- Keeps cassettes in their basket while fluids rise and fall around them, centres the basket across its chamber, and carries a second basket.
- Datum: middle of the basket's rim plane, x along the basket, z up.
- Basket: long walls with outer faces at y = ±63, end walls at x = ±80. Flow slots in the long walls begin at z = -8. Ears at the four corners stand above the rim from x = ±74.5 outward, at y = ±63.
- Cassettes: 40 x 28 x 6 mm, standing on end. The basket's walls are 0.76 mm thick.
- Chamber walls: y = ±75.
- The next basket's underside must lie at z = 10. Its floor has holes out to x = ±70.3.
- The basket's folded wire handle, 3 mm thick, crosses the cover 50 mm from the middle line. It must rest with its underside at z = 6.
- Load: 10 N from the upper basket.
- Lifted off by hand; formalin, ethanol, xylene and paraffin at about 60 °C flow through it.
- 800 a year, two per machine.

One stainless sheet, 0.76 mm thick, laser-cut and bent, does all three jobs without welds or loose parts.

**Holding the basket.** The long edges turn down outside the basket's walls with 0.4 mm of play. They end 7.2 mm below the rim, just above the flow slots. Between the ears the cover has 2 mm of play each way, so it drops on easily.

**Centring.** Four flat corners reach out to y = ±74.5, 0.5 mm from the chamber walls. The basket itself is 12 mm away on each side and would otherwise wander.

**Carrying.** Both ends turn up at x = ±76, beyond the holes of the basket above. Their middle 84 mm stands 10 mm high and bears that basket. The shoulders beside it are 6 mm high and hold the folded handle, so it never props the upper basket. The upturned edges also stiffen the ends where the load lands.

The plate has 35 holes of 8.5 mm for the fluid, too small for a cassette to pass.

**Gaps at the ends.** Between each upturned edge and the basket's end wall lie 3.2 mm. When the cover slides over by its 2 mm of play, one gap opens to 5.3 mm, too narrow for a 6 mm thick cassette. Edges at x = ±74, bent up right at the ends of the corners, would let it open to 7.3 mm and a cassette could get out. So the plate runs on 2 mm past its corners before it turns up. It does so between the ears, which still stop the cover at its corners.

The part in build123d (millimetres):

```python
"""Basket cover. Its long edges turn down over the basket and its corners guide it; its ends turn up to carry the folded bail and the next basket."""

import math
from build123d import *

THIN = 0.76
RET_Y = 75
BASKET_Y = 63
BASKET_H = 43
BASKET_PITCH = 53
BASKET_COVER_X = 74
BASKET_EDGE_X = 76  # upturned edges: so near the basket's end walls that no cassette slips out
BAIL_Z = 37
BAIL_R = 52
BAIL_D = 3
BAIL_REST = 15
X, Y, Z = Vector(1, 0, 0), Vector(0, 1, 0), Vector(0, 0, 1)
CUT, SIDES = Mode.SUBTRACT, (-1, 1)


def block(xs, ys, zs, mode=Mode.ADD):
    with Locations((sum(xs) / 2, sum(ys) / 2, sum(zs) / 2)):
        Box(*(abs(b - a) for a, b in (xs, ys, zs)), mode=mode)


def pegs(points, way, d, length, mode=Mode.ADD):
    with Locations(*[Plane(p, z_dir=way).location for p in points]):
        Cylinder(d / 2, length, align=(Align.CENTER, Align.CENTER, Align.MIN), mode=mode)


def holes(points, way, d, depth):
    pegs(points, way, d, depth, CUT)


def pad(plane, centres, w, h, radius, depth, mode=Mode.ADD):
    with BuildSketch(plane) as section:
        with Locations(*centres):
            RectangleRounded(w, h, radius)
    extrude(section.sketch, depth, mode=mode)


def flange(start, end, inward, up, height, t):
    """A square bend of inside radius t on the outer corner line start-end, and its leg. The sheet ends 2 t inward of that line."""
    plane = Plane(start, x_dir=inward, z_dir=inward.cross(up))
    with BuildSketch(plane) as section:
        with Locations((2 * t, 2 * t)):
            Circle(2 * t)
            Circle(t, mode=CUT)
        Rectangle(2 * t, 2 * t, align=Align.MIN, mode=Mode.INTERSECT)
        if height > 2 * t:
            with Locations((0, 2 * t)):
                Rectangle(t, height - 2 * t, align=Align.MIN)
    run = Vector(end) - Vector(start)
    extrude(section.sketch, run.length, dir=run.normalized())


def pan(xs, ys, z, up, t, sides=0, front=0, back=0):
    """A level sheet with its outer face at z, and flanges of the given heights toward up. Corners are closed, with a relief at the root."""
    x0, x1 = xs[0] + 2 * t * bool(sides), xs[1] - 2 * t * bool(sides)
    y0, y1 = ys[0] + 2 * t * bool(front), ys[1] - 2 * t * bool(back)
    relief, leg = max(t / 2, 0.6) * bool(sides), z + up.Z * 2.5 * t
    block((x0, x1), (y0, y1), (z, z + up.Z * t))
    for x, inward in zip(xs, (X, -X) if sides else ()):
        flange((x, y0 + relief * bool(front), z), (x, y1 - relief * bool(back), z), inward, up, sides, t)
        if front or back:
            block((x, x + inward.X * t), (ys[0] + (t + 0.5) * bool(front), ys[1] - (t + 0.5) * bool(back)), (leg, z + up.Z * sides))
    for y, inward, height in zip(ys, (Y, -Y), (front, back)):
        if height:
            flange((x0 + relief, y, z), (x1 - relief, y, z), inward, up, height, t)
        if height and sides:
            block(xs, (y, y + inward.Y * t), (leg, z + up.Z * height))


half, rest = BASKET_Y + THIN + 0.4, BAIL_Z + BAIL_R * math.sin(math.radians(BAIL_REST)) - BAIL_D / 2 - BASKET_H
flat, root = BASKET_COVER_X - 2 * THIN, BASKET_EDGE_X - 2 * THIN  # the corners stop at the basket's ears, the plate runs on between them
with BuildPart() as cover:
    pan((-52, 52), (-half, half), THIN, -Z, THIN, front=8, back=8)
    block((-root, root), (-60, 60), (0, THIN))
    pad(Plane.XY, [(s * (flat - 9), 0) for s in SIDES], 18, 2 * RET_Y - 1, 4, THIN)
    for s in SIDES:
        x = s * BASKET_EDGE_X
        flange((x, -58, 0), (x, 58, 0), -s * X, Z, rest, THIN)
        block((x, x - s * THIN), (-42, 42), (rest, BASKET_PITCH - BASKET_H))
    holes([(x, y, 0) for x in range(-60, 61, 20) for y in range(-48, 49, 24)], Z, 8.5, THIN)

result = cover.part
```
